A small robot's battery box needs its upper half, which also carries the circuit deck. Datum: middle of the box's lower front edge; y back, z up, mm.
1. The lower half is 63 x 70 with 1.5 walls and ends at z = 8.5. Two cross walls inside it, 59.4 wide, rise to z = 15.1 and locate the lid sideways; the front one's outer face is at y = 8.2, the rear one's at y = 66.4.
2. It has windows from z = 3.8 to 6.4: front wall x = 15.5, 7.5 wide; rear wall x = ±15.5, 13.9 wide.
3. One 2 x 8 countersunk screw comes up through the 1.5 mm floor at (-27, 4.8).
4. Cells and contacts inside reach z = 16.7.
5. A deck with a 53 x 64 adhesive back sits on top. A 30 N push toward the rear acts on it at z = 63.
6. To change cells, the front is lifted first and the lid then drawn off the rear, deck attached. It must not slide off its catches in use.
Indoor use; 10 a year.

The lid must open from the front yet stay hooked at the rear, so its two ends differ. All of it is one PA12 print from nylon powder, top face down.

The shell has 1.5 mm walls and a ceiling at z = 17, just above the contacts. At the rear, two square hooks 13 mm wide taper toward their ends, which gives them room to roll out of the windows. At the front, one 6.6 mm tab has a sloped barb that lets go under a firm pull. It bends 0.65 mm over about 10.7 mm: 1.5 x 1.3 x 0.65 / 10.7² = 1.1 % strain. The slits between tabs and walls are at least 0.6 mm wide, so powder comes out.

A 15 mm lip inside each end wall stops the lid sliding off its barbs. The push lifts the front with 30 x 54.5 / 65 = 25 N. The tab alone is not meant to hold that, so a 4.6 mm boss, webbed to two walls, stands on the floor and takes the screw.

CAD program (CadQuery, mm):

```python
"""Box lid."""

import math
import cadquery as cq

BOX_W, BOX_L, BOX_H, SEAM = 63, 70, 18.5, 8.5
WALL, BOX_CORNER, LID_EDGE = 1.5, 3, 2.5
PLAY = 0.3  # at printed faces
CEILING = BOX_H - WALL
RIB_T = 1.2
NOSE_Y = 4.8  # the lid screw's y, midway between the front wall and the front cross wall
LATCH_X, LATCH_W, LATCH_T, LATCH_BARB, LATCH_GAP = 15.5, 6.6, 1.3, 0.65, 0.15
REAR_HOOK_W, REAR_HOOK_T = 13, 0.9  # the rear pair is wider, and tapers for room to roll out
LID_LIP_W, LID_LIP_T, LID_LIP_H = 15, 1.2, 1.5  # a lip inside each end wall keeps the lid from sliding off its barbs
LATCH_RAMP, LATCH_SLIT = 55, 0.6  # the front barb's back lets go under a firm pull; the slit is wide enough for the powder
WINDOW_Z = 3.8
WINDOW_H = 2.6
LATCHES = [(LATCH_X, 0, 0, LATCH_W), *[(x, BOX_L, 180, REAR_HOOK_W) for x in (LATCH_X, -LATCH_X)]]  # x, y, turn, width
LID_SCREW_X = -27
BOSS_D = 4.6
SCREW_PILOT = 1.6
SCREW_DEPTH = 8


def box_shell(inset):
    """The closed box's outside above the seam, or with inset = WALL its room."""
    return (
        cq.Workplane("XY", origin=(0, BOX_L / 2, SEAM))
        .rect(BOX_W - 2 * inset, BOX_L - 2 * inset)
        .extrude(BOX_H - inset - SEAM)
        .edges("|Z").fillet(BOX_CORNER - inset)
        .faces(">Z").edges().fillet(LID_EDGE - inset)
    )


def lid_tab(width, square):
    """A snap tab behind an end wall whose outside is y = 0. The rear ones are square hooks, which roll out as the lid's front is lifted."""
    face, tip, end = WALL + (PLAY if square else LATCH_GAP), WALL - LATCH_BARB, WINDOW_Z + 0.1
    heel = face + (REAR_HOOK_T if square else LATCH_T)
    catch = WINDOW_Z + WINDOW_H - (PLAY if square else 0)
    crest = catch if square else catch - (face - tip) / math.tan(math.radians(LATCH_RAMP))
    return (
        cq.Workplane("YZ")
        .polyline([(face, catch), (tip, crest), (tip, crest - 0.3), (face, end), (heel - 0.3, end), (heel, crest),
                   (face + LATCH_T, CEILING + 0.5), (face, CEILING + 0.5)])
        .close()
        .extrude(width / 2, both=True)
    )


def lid_lip():
    """It reaches down behind an end wall whose outside is y = 0, with a lead-in."""
    face, end = WALL + LATCH_GAP, SEAM - LID_LIP_H
    back = face + LID_LIP_T
    return (
        cq.Workplane("YZ")
        .polyline([(WALL, SEAM), (face, SEAM), (face, end + 0.5), (face + 0.5, end), (back, end), (back, SEAM + 2), (WALL, SEAM + 4)])
        .close()
        .extrude(LID_LIP_W / 2, both=True)
    )


def place(part, x, y, turn):
    """Turn a part made at the front wall about z, then move it to x, y."""
    return part.rotate((0, 0, 0), (0, 0, 1), turn).translate((x, y, 0))


lip = lid_lip()
lid = box_shell(0).faces("<Z").edges().chamfer(0.3).cut(box_shell(WALL))
for x, y, turn, width in LATCHES:
    slit = cq.Workplane("XY", origin=(0, WALL + LATCH_GAP - LATCH_SLIT, SEAM)).box(
        width + 2 * LATCH_SLIT, LATCH_SLIT + LATCH_T, CEILING - 0.5 - SEAM, centered=(True, False, False)
    )
    lid = lid.cut(place(slit, x, y, turn))
for x, y, turn, width in LATCHES:
    lid = lid.union(place(lid_tab(width, square=y > 0), x, y, turn))
lid = lid.union(lip).union(place(lip, 0, BOX_L, 180))

# The screw's boss stands on the floor of the box, with a web to the front wall and one to the side wall
front_web = cq.Workplane("XY", origin=(LID_SCREW_X, WALL / 2, SEAM + PLAY)).box(
    RIB_T, NOSE_Y - WALL / 2, CEILING - SEAM, centered=(True, False, False)
)
side_web = cq.Workplane("XY", origin=(WALL / 2 - BOX_W / 2, NOSE_Y, SEAM + PLAY)).box(
    BOX_W / 2 + LID_SCREW_X - WALL / 2, RIB_T, CEILING - SEAM, centered=(False, True, False)
)
boss_plane = cq.Workplane("XY", origin=(LID_SCREW_X, NOSE_Y, WALL))
boss = boss_plane.circle(BOSS_D / 2).extrude(CEILING - WALL + 0.5)
pilot = boss_plane.circle(SCREW_PILOT / 2).extrude(SCREW_DEPTH)

result = lid.union(front_web).union(side_web).union(boss).cut(pilot)
```
